At the rear of a servo motor's rotor we need a second balancing plane, and a stop for the magnet cores in case their glue lets go. The cores and magnets weigh about 0.85 kg.

Datum: the rear face of the last core, z to the rear. The cores have a 32 mm bore. Behind them the shaft has a ground seat of 26.02 mm, js5, and the rear bearing's inner ring starts at z 8. A fixed bearing hub, 54 mm outside and 47 mm inside, begins at z 7. This end of the rotor is passed through a stator bore of 58 mm during assembly.

Speed is 4,000 rpm. Correction weights must go in from the rear, at any angle, before the bearing is fitted. 3,000 a year.

One plain ring does both jobs. It is turned and bored on the bar in free-cutting steel, parted off and tapped.

Length comes first: at 6 mm it ends 1 mm before the fixed hub. The outside is 46 mm, which passes the stator with 6 mm all round and overlaps the cores' 32 mm bore by 7 mm, so they can't creep past.

The 26 mm bore is a press fit with 0.02 mm of interference. At the tolerances' worst, 0.009 mm remains, about 24 MPa. With a friction of 0.12 that holds roughly 1 kN endwise, far above the weight of the cores, so no nut or groove is needed.

Twelve M5 threads go right through on a 37 mm circle, with 3 mm of metal inside them and 2 mm outside. Set screws 6 mm long fill a hole flush and can be moved to any of the twelve places.

The model, in CadQuery:

```python
"""Balance ring."""

import cadquery as cq

LEAD_IN = 0.5
RING_SEAT_D = 26
RING_D, RING_L = 46, 6  # the balance ring, which also shuts the cores in
TRIM_HOLES = 12
RING_TRIM_CIRCLE = 37

balance = (
    cq.Workplane("XY")
    .circle(RING_D / 2)
    .circle(RING_SEAT_D / 2)
    .extrude(RING_L)
    .edges("%CIRCLE")
    .chamfer(LEAD_IN)
    .faces(">Z")
    .workplane(origin=(0, 0, RING_L))
    .polarArray(RING_TRIM_CIRCLE / 2, 0, 360, TRIM_HOLES)
    .hole(5)
)

result = balance
```
